The body's side skin is in two sheets that meet at an upright seam. Something must stand behind that seam, hold both edges and prop the top rail.

Take the top of the lower rail as z 0 and the seam as x 0. The rails are 40 mm square tube with their outer faces in line, and the upper one's underside is at z 305. The sheets lie flat on those outer faces with a 1 mm gap between them. Each has a 6.6 mm hole 17 mm from the seam, at z 181, for an M6 screw put in from outside; nobody can reach a nut behind it. The skin comes off for service.

A person may step on the deck above, about 1 kN. It is damp and dusty inside. 120 a year.

Two screws 34 mm apart must both land on flat wall. A 40 mm tube like the rails won't do: its half width is 20 mm, and a 9 mm rivet nut hole centred at 17 reaches 21.5. So I turn to 60 × 40 × 2 tube with the 60 mm side outward, which is flat to 26 mm from the seam. The 40 mm depth keeps it in line with the rails.

It is S235, sawn square to 305 mm and welded between the rails. One kilonewton is nothing for it.

The two 9 mm holes, 181 mm up and in the outer wall only, take blind M6 rivet nuts, since there is no access behind. The nuts are set after painting, so the open holes vent the tube during welding.

The model, in OpenSCAD:

```openscad
// Seam post.

$fn = 96;

SIDES = [-1, 1];  // either side of the seam, along x
RIVET_D = 9;
BODY_Z0 = 245;
BODY_Z1 = 630;
TUBE = 40;
TUBE_T = 2;
SEAM_POST_W = 60;
FLOOR_Z = BODY_Z0 + TUBE;
POST_TOP = BODY_Z1 - TUBE;
SEAM_SCREW = 17;
SEAM_SCREW_Z = 466;
SEAM_TUBE = [SEAM_POST_W, TUBE, TUBE_T];
eps = 0.01;

module rounded_rectangle(w, h, r) {
    offset(r = r)
        square([w - 2 * r, h - 2 * r], center = true);
}

// Cold-formed hollow section to EN 10219.
module hollow_section(size) {
    w = size[0];
    h = size[1];
    wall = size[2];
    difference() {
        rounded_rectangle(w, h, 2 * wall);
        rounded_rectangle(w - 2 * wall, h - 2 * wall, wall);
    }
}

difference() {
    linear_extrude(height = POST_TOP - FLOOR_Z)
        hollow_section(SEAM_TUBE);
    for (s = SIDES)
        translate([s * SEAM_SCREW, TUBE / 2 + eps, SEAM_SCREW_Z - FLOOR_Z])
            rotate([90, 0, 0])
                cylinder(d = RIVET_D, h = TUBE_T + 2 * eps);
}
```
